The shell of a grab's jaw is 380 mm wide between its end plates and needs support in the middle. This part ties the blade's seat to the tube along the jaw's top.

Coordinates are (outward, up) from the blade's edge, jaws closed:
- tube: 70 mm diameter, centre (212, 413)
- shell, inner face: radius 149 about (139, 290), running down into a straight part that slopes at 32°, and up into another that ends touching the tube's outer side
- blade seat, inner face: same slope, 24 mm in from the blade's outer face, ending 124 mm up the slope
- slots in the shell begin 29 mm either side of mid-width; a lever plate begins 8 mm to one side

The hollow of the jaw must stay open for rubble. Load: 20 kN at the middle of the edge, square to a line from the edge to the pivot at (150, 473). Abrasive dust. 400 a year.

This is a curved beam standing on edge, and a flat plate makes it directly: laser cut, then welded warm.

The inner edge is a hollow of 95 mm radius that keeps the jaw open. It leaves the beam about 40 mm deep where the blade seat ends, 73 mm where the shell starts to curve and 93 mm at the belly, so depth grows with the bending moment. At the seat's end the 20 kN acts on an arm of about 123 mm. With a thickness of 10 mm that is some 900 MPa if the rib works alone. S355 would yield; 450 HB wear plate does not, and it also resists the rubble sliding past.

At 10 mm the rib clears the lever plate by 3 mm and the slots by 24. The outer edge follows the shell with 0.1 mm for welding, and a 70.2 mm circle cut about the tube's centre leaves an open saddle, which fits some 143° of the tube's underside.

The model, in build123d:

```python
"""Rib."""

import math
from build123d import *

CHEEK_T = 10
TUBE = (212, 413)
TUBE_D = 70
BELLY = (139, 290)
SHELL_R = 155
SHELL_T = 6
THROAT, CHEEK_NOSE, TOE = (100, 278, -95), (88, 50, 62), 44
RIB_TOP, RIB_SHORT = (168, 388), 20
SLOPE = 32  # of the blades
BLADE_T = 12
BEVEL = 20
SEAT_W = 104
SEAT_T = 12
WELD_GAP = 0.1


def polar(centre, radius, angle):
    return centre[0] + radius * math.cos(math.radians(angle)), centre[1] + radius * math.sin(math.radians(angle))


def bearing(start, end):
    return math.degrees(math.atan2(end[1] - start[1], end[0] - start[0]))


def on_blade(along, inward):
    """A point measured up the blade's slope, and in from its outer face."""
    return polar(polar((0, 0), along, SLOPE), inward, SLOPE + 90)


SEAT_TO = BEVEL + SEAT_W
SHELL_LOW = BELLY[0] * math.cos(math.radians(SLOPE)) + BELLY[1] * math.sin(math.radians(SLOPE)) - SEAT_TO
SHELL_LEAN = bearing(BELLY, TUBE) - math.degrees(math.acos((SHELL_R - SHELL_T - TUBE_D / 2) / math.dist(BELLY, TUBE)))
SHELL_TURN = SHELL_LEAN + 90 - SLOPE
SHELL_ARC = math.radians(SHELL_TURN) * (SHELL_R - SHELL_T / 2)
SHELL_L = SHELL_LOW + SHELL_ARC + math.sqrt(math.dist(BELLY, TUBE) ** 2 - (SHELL_R - SHELL_T - TUBE_D / 2) ** 2)


def on_shell(along, out=0.0):
    """A point measured along the shell from its lower edge, and out from its outer face; and the way that face looks there."""
    rolled = min(max(along - SHELL_LOW, 0), SHELL_ARC)
    facing = SLOPE - 90 + SHELL_TURN * rolled / SHELL_ARC
    return polar(polar(BELLY, SHELL_R + out, facing), along - SHELL_LOW - rolled, facing + 90), facing


def belt(*wheels):
    """The face inside a belt that runs anticlockwise round wheels (x, y, r). No r is a corner, a negative r a hollow."""
    wheels, spans = [(*wheel, 0)[:3] for wheel in wheels], []
    for start, end in zip(wheels, wheels[1:] + wheels[:1]):
        way = bearing(start, end) + math.degrees(math.asin((start[2] - end[2]) / math.dist(start[:2], end[:2])))
        spans.append((polar(start, start[2], way - 90), polar(end, end[2], way - 90), polar((0, 0), 1, way)))
    with BuildSketch() as face:
        with BuildLine():
            for (start, end, way), (after, _, _) in zip(spans, spans[1:] + spans[:1]):
                Line(start, end)
                if math.dist(end, after) > 1e-6:
                    TangentArc(end, after, tangent=way)
        make_face()
    return face.sketch


def plate(outline, thickness, holes=()):
    """A plate about z = 0, with holes given as (diameter, places)."""
    with BuildPart() as part:
        extrude(outline, amount=thickness / 2, both=True)
        for diameter, places in holes:
            with Locations(*places):
                Hole(diameter / 2)
    return part.part


seat, inside = BLADE_T + SEAT_T, -SHELL_T - WELD_GAP
outline = belt(on_blade(TOE, seat), on_blade(SEAT_TO, seat), (*BELLY, SHELL_R + inside), on_shell(SHELL_L - RIB_SHORT, inside)[0],
               TUBE, RIB_TOP, THROAT, CHEEK_NOSE)

result = plate(outline, CHEEK_T, [(TUBE_D + 2 * WELD_GAP, [TUBE])])
```
